To load a plier stapler, the user hooks a finger round the front of this grip and pulls the magazine's cover rearward. Distances are behind and below the main pivot.
- It sits permanently on the cover's tail, a steel strip 9.4 wide and 1.5 thick. The tail hangs straight down, its middle plane 11.75 behind; from about 10 below it bends forward and ends 8.1 behind, 19 below. It has a 2.5 mm hole 5.5 below.
- The strip's upper bend ends 1.4 below and must stay free.
- The handle's walls on either side are 15 apart.
- The magazine, in front of the tail, ends 9 behind and reaches 3.5 below. The grip mustn't touch it when the cover is shut.
- In normal use the lever's trough, 14.5 wide inside, comes up to about 23 below. A hard squeeze may press it on this part with about 30 N.
- Pull: 20 to 30 N, with a bare finger that shouldn't slip off or feel an edge.
- Number needed: 200,000 a year.

A bare steel tail would cut into the finger, and a cap pushed on could be pulled off again. I mould the grip in ABS straight over the tail, with the steel as an insert. The plastic flows through the 2.5 mm hole and locks there, so the pull doesn't depend on adhesion.

The body is 12 mm wide, which clears the handle's walls by 1.5 mm per side and leaves about 1.3 mm of plastic beside the strip. In front of and behind the straight tail it is 1.5 mm thick, which leaves 0.5 mm to the magazine's end. Walls this even cool alike and sink little.

It starts 2.2 mm below the pivot, clear of the strip's bend, and ends 20.9 below, clear of the lever's trough except in a hard squeeze. The lower end leans forward with the tail, so a finger pulling rearward is led up, not off the end.

The mould parts along the middle plane. Each half has 1 degree of draft, and the side edges are rounded at 1 mm.

The model, in OpenSCAD:

```openscad
// Pull tab.

$fn = 96;
eps = 0.01;

COVER_T = 1.5;
COVER_R = 6;
COVER_W = 9.4;

// the tab is moulded round the tail and through its hole
TAIL_X = 11.75;
TAIL_R = 1;
KEY_Z = -5.5;
KEY_D = 2.5;

// the tail, from above the tab down to its end
COVER_PATH = [[TAIL_X, 0], [TAIL_X, -11.8], [8.1, -19]];

TAB_W = 12;
TAB_TOP = -2.2;
TAB_FRONT = 9.5;
TAB_REAR = 14;
TAB_DRAFT = 1;
TAB_R = 1;
TAB_SIDE = [
    [TAB_FRONT, TAB_TOP, 1.2],
    [TAB_FRONT, -11.5, 14],
    [5.4, -19.5, 1.6],
    [9.2, -21.6, 2],
    [TAB_REAR, -12.2, 18],
    [TAB_REAR, TAB_TOP, 1.2]
];

// The points of a corner at p between headings u and v, rounded by r and moved inwards by inset.
function rounded(p, u, v, r, inset) =
    let (
        turn = atan2(cross(u, v), u * v),
        start = atan2(u[1], u[0]) - 90,
        sr = sign(turn) * r,
        centre = p - sr * tan(turn / 2) * u / norm(u) - sr * [cos(start), sin(start)],
        steps = $fn / 6
    )
    [for (i = [0:steps])
        let (a = start + turn * i / steps)
        centre + (sr - inset) * [cos(a), sin(a)]];

// A face within corners [x, y] or [x, y, radius], counter-clockwise.
// The inset applies to outlines with every corner rounded.
function outline(corners, inset = 0) =
    let (n = len(corners), points = [for (c = corners) [c[0], c[1]]])
    [for (i = [0:n - 1])
        let (p = points[i])
        each len(corners[i]) > 2
            ? rounded(p, p - points[(i + n - 1) % n], points[(i + 1) % n] - p, corners[i][2], inset)
            : [p]];

// The lean of the path's last leg from the vertical.
function lean(path) = atan2(path[1][0] - path[2][0], path[1][1] - path[2][1]);

// The section of sheet t thick along its middle line, with one bend of inside radius COVER_R.
function folded(path, t) =
    let (
        x0 = path[0][0], z0 = path[0][1],
        x1 = path[1][0], z1 = path[1][1],
        x2 = path[2][0], z2 = path[2][1],
        h = t / 2,
        miter = h * tan(lean(path) / 2),
        dx = h * cos(lean(path)),
        dz = h * sin(lean(path))
    )
    outline([
        [x0 - h, z0],
        [x1 - h, z1 + miter, COVER_R],
        [x2 - dx, z2 + dz],
        [x2 + dx, z2 - dz],
        [x1 + h, z1 - miter, COVER_R + t],
        [x0 + h, z0]
    ]);

// Cutters for the two rounded corners at the end of the tail.
module tail_corners() {
    end = COVER_PATH[2];
    translate([end[0], 0, end[1]])
        rotate([0, lean(COVER_PATH), 0])
            for (side = [0, 1])
                mirror([0, side, 0])
                    translate([0, COVER_W / 2 - TAIL_R, TAIL_R])
                        rotate([90, 0, 90])
                            linear_extrude(COVER_T + 2 * eps, center = true)
                                difference() {
                                    translate([0, -TAIL_R - eps])
                                        square(TAIL_R + eps);
                                    circle(TAIL_R);
                                }
}

module make_tail() {
    difference() {
        rotate([90, 0, 0])
            linear_extrude(COVER_W, center = true)
                polygon(folded(COVER_PATH, COVER_T));
        tail_corners();
        // key
        translate([TAIL_X, 0, KEY_Z])
            rotate([0, 90, 0])
                cylinder(d = KEY_D, h = 2 * COVER_T, center = true);
    }
}

module tab_form() {
    // [y, inset] of each section: drafted from the middle, then rounded into the side face
    steps = $fn / 8;
    flat = TAB_W / 2 - TAB_R;
    half = [for (i = [0:steps])
        let (a = TAB_DRAFT + (90 - TAB_DRAFT) * i / steps)
        [flat + TAB_R * sin(a),
         flat * tan(TAB_DRAFT) + TAB_R / cos(TAB_DRAFT) - TAB_R * cos(a)]];
    sections = [
        for (i = [steps:-1:0]) [-half[i][0], half[i][1]],
        [0, 0],
        each half
    ];

    n = len(outline(TAB_SIDE));
    last = len(sections) - 1;
    polyhedron(
        points = [
            for (s = sections)
                for (p = outline(TAB_SIDE, s[1]))
                    [p[0], s[0], p[1]]
        ],
        faces = [
            [for (i = [n - 1:-1:0]) i],
            for (j = [0:last - 1])
                for (i = [0:n - 1])
                    let (k = (i + 1) % n, a = j * n, b = a + n)
                    each [[a + i, a + k, b + k], [a + i, b + k, b + i]],
            [for (i = [0:n - 1]) last * n + i]
        ],
        convexity = 4
    );
}

difference() {
    tab_form();
    make_tail();
}
```
